The underside of a robot's cast base needs a removable cover that keeps hose water out of the cable room; build 1,500 a year. It sits in a round recess of 290 mm diameter. The recess floor has a 246 mm opening and twelve M5 threads on a 268 mm circle. A gasket squeezed to 1.6 mm lies between floor and cover. The base's mounting face is 11 mm below the recess floor and stands on a flat steel plate, so the 5 mm high screw heads must stay above it. The cover carries no load beyond its gasket.

Height decides the thickness. Of the 11 mm, the gasket takes 1.6 and the screw heads 5, which leaves 4.4 mm. A 3 mm sheet keeps the heads 1.4 mm clear of the plate below. The screws stand π × 268 / 12 = 70 mm apart, and 3 mm of steel stays flat on the gasket over that span.

DC01 sheet is cheap and stiff enough. The disc is laser cut with its twelve 5.5 mm holes, tumbled to take off the burr, and painted against the water. A press tool would save little on a flat disc at 1,500 a year. At 286 mm it has 2 mm of play all round in the recess, so paint and casting tolerances do not jam it.

CAD program (build123d, mm):

```python
"""Bottom cover."""

from math import cos, radians, sin, tan
from build123d import *

def polar(r, angle, about=(0, 0)):
    return (about[0] + r * cos(radians(angle)), about[1] + r * sin(radians(angle)))


def circle(d, count, about=(0, 0), start=None):
    first = 180 / count if start is None else start
    return [polar(d / 2, first + k * 360 / count, about) for k in range(count)]


SHEET = 3
BOTTOM_COVER = 286
BOTTOM_SCREWS = circle(268, 12)
LESS = Mode.SUBTRACT


def point(axis, level, at=(0, 0)):
    u, v = at[:2]
    return Vector({"X": (level, u, v), "Y": (u, level, v), "Z": (u, v, level)}[axis])


def contour(outline, axis, level):
    """A closed wire through corners (u, v, radius)."""
    spots, ends, edges = [point(axis, level, corner) for corner in outline], [], []
    for k, here in enumerate(spots):
        r = outline[k][2] if len(outline[k]) > 2 else 0
        back, ahead = (spots[k - 1] - here).normalized(), (spots[(k + 1) % len(spots)] - here).normalized()
        half = radians(back.get_angle(ahead)) / 2
        ends.append([here + back * (r / tan(half)), here + (back + ahead).normalized() * (r / sin(half) - r), here + ahead * (r / tan(half))] if r else [here])
    for k, corner in enumerate(ends):
        edges.append(Edge.make_line(ends[k - 1][-1], corner[0]))
        if len(corner) > 1:
            edges.append(Edge.make_three_point_arc(*corner))
    return Wire(edges)


outline = BOTTOM_COVER
thickness = SHEET
holes = [(5.5, BOTTOM_SCREWS)]
windows = ()

with BuildPart() as sheet:
    with BuildSketch():
        add(Face(contour(outline, "Z", 0))) if isinstance(outline, list) else Circle(outline / 2)
        for d, places in holes:
            with Locations(*places):
                Circle(d / 2, mode=LESS)
        for window in windows:
            add(Face(contour(window, "Z", 0)), mode=LESS)
    extrude(amount=thickness, dir=(0, 0, 1))

result = sheet.part
```
